The lift motor on our wrapper's mast has a sheet cover, and its underside is still open. Please close it. Datum: the mast's front face and the cover's lowest corner, which touches it.

The cover is 190 wide for the first 57 mm forward, then narrows to 122 at 100. Its lower edges climb forward by 86 over those 100 mm, but run level, 51 up, round the bends at 57. Your part is to be joined to them. It also has to hold the cover's lower end to the mast, on two M5 studs 22 up and 74 to each side. They stand 9 out from the mast and take nuts 8 across flats, which a fitter must reach with the cover in place.

Inside, the motor's brake ends 86 up and reaches 73 forward. Cables leave the mast through a hole whose lower edge is 44 up. Load is the cover's rattle on rough floors.

One folded piece can both close the bottom and hold the cover: 1.5 mm DC01, laser-cut, bent once and welded to the cover's edges.

The main panel follows the slope of the edges, 41° above level, and has the cover's outline with its narrowing front. At 73 forward it has climbed 63, so the brake keeps 23 mm above it.

A flat panel can't follow edges that run level round the bends. At 55 forward those edges are 51 up and the panel 47, which leaves a gap of 2.6 mm square to the sheet, too wide to weld at this thickness. I therefore ask the cover's designer to cut its lower edges straight up the slope, through all four bends. They are then 47 up at 55 forward, where the cover's blank gains 3.4 mm of sheet. The panel is drawn to that slope, so the edges will then lie on it and can be welded. Until the cover is changed the gap remains, so neither part should be made before that.

At the mast the sheet is folded up into a flange, which lies flat on the wall behind the panel. It is 32 high, so it surrounds the studs 22 up and ends 12 below the cable hole. It is 185 wide and so drops in between the cover's side walls. Two 5.5 mm holes take the studs.

The nuts then sit inside, hidden by the slope. Two slots of 25 by 14 in the panel, straight in front of the studs, let a socket through. The long way of each slot follows the slope, because a level socket meets the sheet at an angle.

The part in build123d (millimetres):

```python
"""Lift cover floor. Its rear edge is folded up against the mast; z counts from the cover's lowest corner."""

import math
from build123d import *

CLEAR = {3: 3.4, 4: 4.5, 5: 5.5, 6: 6.6, 8: 9, 10: 11, 12: 13.5}
MAST_W = 190
COVER_T = 1.5
COVER_D = 100
COVER_SIDE = 57
COVER_FLAT = 61
COVER_Z = (1792, 1878)
COVER_STUD = (74, 1814)
UP = (0, 0, 1)
FORE = (-1, 0, 0)


def polar(radius, angle, about=(0, 0)):
    return about[0] + radius * math.cos(math.radians(angle)), about[1] + radius * math.sin(math.radians(angle))


def on(origin, z=UP, x=None):
    return Plane(origin, x_dir=x, z_dir=z).location


def profile(points, plane=Plane.XY):
    """A face through corners (x, y); a third number rounds the corner or, if negative, chamfers it."""
    if sum(a[0] * b[1] - a[1] * b[0] for a, b in zip(points, [*points[1:], points[0]])) < 0:
        points = points[::-1]
    corners, spots = [], [Vector(*p[:2]) for p in points]
    for k, spot in enumerate(spots):
        size = points[k][2] if len(points[k]) > 2 else 0
        back, ahead = (spots[k - 1] - spot).normalized(), (spots[(k + 1) % len(spots)] - spot).normalized()
        half = math.radians(back.get_angle(ahead)) / 2
        leg = size / math.tan(half) if size > 0 else -size
        corners.append((spot + back * leg, spot + (back + ahead).normalized() * (size / math.sin(half) - size) if size > 0 else None, spot + ahead * leg))
    edges = []
    for (start, middle, end), following in zip(corners, [*corners[1:], corners[0]]):
        if (end - start).length > 1e-6:
            edges.append(Edge.make_line(start, end) if middle is None else Edge.make_three_point_arc(start, middle, end))
        if (following[0] - end).length > 1e-6:
            edges.append(Edge.make_line(end, following[0]))
    return plane * Face(Wire(edges))


def mirrored(half):
    return [*half, *((p[0], -p[1], *p[2:]) for p in half[::-1])]


def folded(path, thickness, radius, plane=Plane.XY):
    """The section of bent sheet that lies to the left of path, with that inner radius (or one for each corner)."""
    spots, near, far = [Vector(*p) for p in path], [], []
    ways = [(b - a).normalized() for a, b in zip(spots, spots[1:])]
    for k, spot in enumerate(spots):
        before, after = ways[max(k - 1, 0)], ways[min(k, len(ways) - 1)]
        other = spot + Vector(-before.Y - after.Y, before.X + after.X) * (thickness / (1 + before.dot(after)))
        turn = before.cross(after).Z
        inner = radius[k - 1] if isinstance(radius, list) and 0 < k < len(ways) else radius
        radii = (0, 0) if abs(turn) < 1e-9 else (inner + thickness, inner) if turn > 0 else (inner, inner + thickness)
        near.append((spot.X, spot.Y, radii[0]))
        far.append((other.X, other.Y, radii[1]))
    return profile(near + far[::-1], plane)


def drill(place, d, depth, spots=((0, 0),)):
    """Holes that go down from the plane of place."""
    with Locations(place), Locations(*spots):
        Cylinder(d / 2, depth, align=(Align.CENTER, Align.CENTER, Align.MAX), mode=Mode.SUBTRACT)


def mast_front(y, z):
    """On the mast's front face, looking forward, with x upward."""
    return on((0, y, z), FORE, UP)


COVER_PLAN = [(0, MAST_W / 2), (-COVER_SIDE, MAST_W / 2), (-COVER_D, COVER_FLAT)]
COVER_SLOPE = (COVER_Z[1] - COVER_Z[0]) / COVER_D
COVER_BEND = 2

angle = 180 - math.degrees(math.atan(COVER_SLOPE))
below = COVER_T * math.hypot(1, COVER_SLOPE)
slope = Plane((0, 0, 0), x_dir=(*polar(1, angle)[:1], 0, polar(1, angle)[1]), z_dir=(polar(1, angle - 90)[0], 0, polar(1, angle - 90)[1]))
long = math.hypot(1, COVER_SLOPE)
with BuildPart() as floor:
    extrude(folded([(-20, 20 * COVER_SLOPE - below), (0, -below), (0, COVER_STUD[1] - COVER_Z[0] + 10)], COVER_T, COVER_BEND, Plane.XZ), MAST_W / 2 - COVER_T - 1, both=True)
    extrude(profile(mirrored([(10, MAST_W / 2), *((-x * long, y, 3) for x, y in COVER_PLAN[1:])]), slope), -COVER_T)
    for side in (-1, 1):
        drill(mast_front(side * COVER_STUD[0], COVER_STUD[1] - COVER_Z[0]) * Pos(0, 0, COVER_T), CLEAR[5], COVER_T)
    with BuildSketch(slope):  # a socket reaches the nuts through these
        with Locations(*[((COVER_STUD[1] - COVER_Z[0] + below / 2) / COVER_SLOPE * long, side * COVER_STUD[0]) for side in (-1, 1)]):
            SlotOverall(25, 14)
    extrude(amount=-COVER_T, mode=Mode.SUBTRACT)

result = floor.part
```
